A toothed belt in a laser cutter returns round an idler pulley bolted to the side of a steel frame tube. Something must hold the idler at the right distance from the tube.

- The tube's face is 15 mm from its centreline; the belt's middle plane is 33 mm from it.
- The idler turns on a fixed inner sleeve, 13 mm long, 8 mm outside, centred on the belt. The pulley's own side faces lie 0.5 mm inside the sleeve's ends.
- An M5 bolt through the sleeve clamps everything to the tube with about 2.5 kN.
- The bolt's hole in the tube is a slot, 5.5 mm wide, for tensioning the belt. It runs along the tube, 6 mm above the centreline. The tube's corners are rounded to 5 mm, so its flat face ends 4 mm above the slot's middle.
- Belt pull on the idler: about 100 N.
- Two per machine, 800 a year.

The length follows from the belt line: 33 - 15 - 6.5 = 11.5 mm. What remains to choose is the diameter, and the slot decides it, because the spacer bears only on the strips beside it.

With 10 mm outside and 0.3 mm chamfers, about 18.5 mm² touches the tube; the upper strip loses some 2.3 mm² where it runs 0.7 mm past the flat face. The bolt's 2,500 N makes 135 MPa there, about half the yield of 6061-T6. An 8 mm spacer, to match the sleeve, with the same chamfers would leave only about 6.5 mm² and go past yield.

The spacer is wider than the sleeve, but it ends where the sleeve ends, so 0.5 mm remains between it and the turning pulley.

It is turned from 10 mm bar, bored 5.2 mm so that the M5 bolt centres it closely, and parted off. Aluminium cuts fast and needs no coating indoors.

CAD program (FreeCAD, mm):

```python
"""Y idler spacer."""

import FreeCAD as App
import Part
from FreeCAD import Vector

EDGE = 0.3
FRAME_TUBE = 30
Y_BELT_OFF = 33
IDLER_SLEEVE = 13

SPACER_D, SPACER_BORE = 10, 5.2
Y_SPACER = Y_BELT_OFF - FRAME_TUBE / 2 - IDLER_SLEEVE / 2
length = Y_SPACER

spacer = Part.makeCylinder(SPACER_D / 2, length)
spacer = spacer.makeChamfer(EDGE, [e for e in spacer.Edges if isinstance(e.Curve, Part.Circle)])
result = spacer.cut(Part.makeCylinder(SPACER_BORE / 2, length))

Part.show(result)
```
